- Carries the free side of a plastic fork in a robot joint, opposite the servo that turns it.
- Datum: joint axis z; z = 0 is the hub's face toward the fixed wall, which is 1 mm away.
- Ball bearing 4 x 9 x 4 mm, level with z = 0. Its outer ring stays in the hub; its inner ring floats on a shoulder screw.
- That screw's head, 6 mm across, occupies z = 5 to 8 and must not touch. Its key comes from the fork's side.
- Fork cheek: 4 mm thick, inner face at z = 5.5, with a 9.8 mm centre hole and four 3.4 mm holes on a 16 mm circle.
- Radial load: 20 N, from 1.08 N m over the 55 mm between the joint's two supports.
- Four per robot, 40 a year.

The bearing decides the material. Its outer ring needs a light press fit, which calls for a seat true to about a hundredth of a millimetre. I turn the hub from 6061-T6 bar, seat and outside in one chucking so that they run true.

The seat is 8.99 mm across and 4 mm deep. Behind it the bore narrows to 7.5 mm, which leaves a 0.75 mm shoulder for the ring and the same gap round the screw's head. The key passes through the same bore.

The flange is 22 mm across and 5.5 mm thick, so its back meets the cheek. A 9.5 x 2 mm spigot centres it in the 9.8 mm hole with 0.15 mm of play a side.

Four M3 threads on the 16 mm circle leave 1.5 mm to the rim. An M3 x 8 screw has 4 mm in the cheek and 4 mm in the hub. The 20 N load is small for all of this.

The model, in build123d:

```python
"""Idler hub."""

import math
from build123d import *

M3 = 3
BEARING_W = 4
HUB_D, HUB_T, HUB_PCD, HUB_SEAT_D, HUB_BORE_D, HUB_EDGE = 22, 5.5, 16, 8.99, 7.5, 0.3  # the seat is N7, with a shoulder
HUB_SPIGOT_D, HUB_SPIGOT_L = 9.5, 2
LOW = (Align.CENTER, Align.CENTER, Align.MIN)


def bolt_circle(pcd, start=0):
    return [Pos(pcd / 2 * math.cos(a), pcd / 2 * math.sin(a)) for a in (math.radians(start + 90 * k) for k in range(4))]


with BuildPart() as hub:
    Cylinder(HUB_D / 2, HUB_T, align=LOW)
    chamfer(hub.edges().group_by(Axis.Z)[-1], HUB_EDGE)
    Cylinder(HUB_SPIGOT_D / 2, HUB_T + HUB_SPIGOT_L, align=LOW)
    Cylinder(HUB_SEAT_D / 2, BEARING_W, align=LOW, mode=Mode.SUBTRACT)
    Hole(HUB_BORE_D / 2)
    chamfer(hub.edges().group_by(Axis.Z)[0] + hub.edges().group_by(Axis.Z)[-1], HUB_EDGE)
    with Locations(*bolt_circle(HUB_PCD)):
        Hole(M3 / 2)

result = hub.part
```
